We need a fitting that fixes a flat plate to a round rail on a camera drone. The rail is a clear-coated carbon tube, 10 mm outside with a 1 mm wall. Its axis runs 11 mm from the plate's face. The plate is 2 mm thick and has two 2.7 mm holes, 9 mm apart, on a line across the rail and centred on it.

Crews shift the plates along the rail to balance the aircraft, so the fitting must let go and grip again with a small hand tool, without coming off the plate and without scoring the tube. At full thrust the worst-placed one sees 20 N pulling the rail away from the plate. It works outdoors in dry weather. We build 12,000 a year.

At 12,000 a year a die pays, so I cast it in A380 and machine only what must be true. The block is 15 mm wide and 6 mm thick, with a flat foot 11 mm from the rail's axis. Two M2.5 threads, 6 mm deep, match the plate's holes and stop 0.9 mm short of the bore.

The bore is cored undersize and reamed to 10.05 mm, so it closes evenly on the tube instead of biting at two edges. Left sharp, the bore's own edges, at both mouths and along the slit, would score the clear coat as the rail slides. A countersink breaks the mouths by 0.3 mm after reaming. Along the slit the die does it, with a round flare that leaves the edges broken by 0.3 to 0.4 mm once the reamer has passed. A brush then clears the burrs from the bore. A 1.5 mm slit opens it on the side away from the plate. One M3 screw, 8.5 mm from the rail's axis, passes through one jaw and threads into the other; loosened, the rail slides while the foot stays screwed down. The jaws are about 2.4 mm thick beside the tube, thin enough to flex. The outside has 2° of draft, except the foot, which is cast 0.5 mm proud and milled flat. It is painted, with bore and threads plugged.

The model, in FreeCAD:

```python
"""Rail clamp. A slit hanger that one screw draws shut on the rail"""

import math
import FreeCAD as App
import Part
from FreeCAD import Vector

THIN_TUBE_D = 10
CLEAR = {2: 2.2, 2.5: 2.7, 3: 3.2, 4: 4.3}  # clearance holes, ISO 273 fine
CAST_DRAFT = 2
HANGER_H = 11
HANGER_T = 6
HANGER_FOOT = 15
HANGER_PITCH = 9
RAIL_CLAMP_BORE, RAIL_CLAMP_JAW, RAIL_CLAMP_BOLT, RAIL_CLAMP_SLIT = THIN_TUBE_D + 0.05, 12.5, 8.5, 1.5
RAIL_CLAMP_EDGE = 0.3  # countersink at the bore's mouths, which would score the rail if sharp
RAIL_CLAMP_FLARE = (4.2, 2.6)  # round flare where the slit meets the bore: distance from the rail's axis, diameter


def rod(start, way, diameter, length):
    """A cylinder from a point along a direction."""
    return Part.makeCylinder(diameter / 2, length, start, way)


def lean(angle):
    return math.tan(math.radians(angle))


def cone(start, way, diameter, length, angle):
    """A drafted rod, which widens by the angle along its way."""
    return Part.makeCone(diameter / 2, diameter / 2 + length * lean(angle), length, start, way)


X = Vector(1, 0, 0)
Z = Vector(0, 0, 1)


def outline(z):
    """The clamp's drafted outline at a height, with its two jaw corners rounded."""
    inset = abs(z - HANGER_T / 2) * lean(CAST_DRAFT)
    radius = 1
    x, y = HANGER_FOOT / 2 - inset, -RAIL_CLAMP_JAW + inset
    cx, cy = HANGER_FOOT / 2 - radius, -RAIL_CLAMP_JAW + radius
    return Part.Wire([
        Part.makeLine(Vector(-x, HANGER_H, z), Vector(-x, cy, z)),
        Part.makeCircle(radius - inset, Vector(-cx, cy, z), Z, 180, 270),
        Part.makeLine(Vector(-cx, y, z), Vector(cx, y, z)),
        Part.makeCircle(radius - inset, Vector(cx, cy, z), Z, 270, 360),
        Part.makeLine(Vector(x, cy, z), Vector(x, HANGER_H, z)),
        Part.makeLine(Vector(x, HANGER_H, z), Vector(-x, HANGER_H, z)),
    ])


def rail_clamp_casting():
    """Its bore is cored undersize, for the reamer; the foot is drawn as milled, without its 0.5 mm of stock."""
    middle = HANGER_T / 2
    casting = Part.makeLoft([outline(z) for z in (0, middle, HANGER_T)], True, True)
    for side in (-1, 1):
        casting = casting.cut(cone(Vector(0, 0, middle), Z * side, RAIL_CLAMP_BORE - 1, HANGER_T, 2 * CAST_DRAFT))
        casting = casting.cut(cone(Vector(0, -RAIL_CLAMP_FLARE[0], middle), Z * side, RAIL_CLAMP_FLARE[1], HANGER_T, 2 * CAST_DRAFT))  # keeps the slit's edges broken after reaming
    narrow = RAIL_CLAMP_SLIT / 2
    wide = narrow + HANGER_T * lean(2 * CAST_DRAFT)
    low, high = middle - HANGER_T, middle + HANGER_T
    points = [(-wide, low), (wide, low), (narrow, middle), (wide, high), (-wide, high), (-narrow, middle), (-wide, low)]
    profile = Part.Face(Part.makePolygon([Vector(x, 0, z) for x, z in points]))
    return casting.cut(profile.extrude(Vector(0, -2 * RAIL_CLAMP_JAW, 0)))


clamp = rail_clamp_casting()
clamp = clamp.cut(rod(Vector(0, 0, -1), Z, RAIL_CLAMP_BORE, HANGER_T + 2))
for z, way in ((2 * RAIL_CLAMP_EDGE, Z * -1), (HANGER_T - 2 * RAIL_CLAMP_EDGE, Z)):  # countersinks both mouths
    clamp = clamp.cut(cone(Vector(0, 0, z), way, RAIL_CLAMP_BORE - 2 * RAIL_CLAMP_EDGE, 3 * RAIL_CLAMP_EDGE, 45))

# the screw's clearance hole in one jaw and its M3 thread in the other, both from within the slit
bolt = Vector(0, -RAIL_CLAMP_BOLT, HANGER_T / 2)
clamp = clamp.cut(rod(bolt, X, CLEAR[3], HANGER_FOOT))
clamp = clamp.cut(rod(bolt, X * -1, 3, HANGER_FOOT))

# M2.5 holes in the foot
for side in (-1, 1):
    clamp = clamp.cut(rod(Vector(side * HANGER_PITCH / 2, HANGER_H, HANGER_T / 2), Vector(0, -1, 0), 2.5, 6))

result = clamp.removeSplitter()
Part.show(result)
```
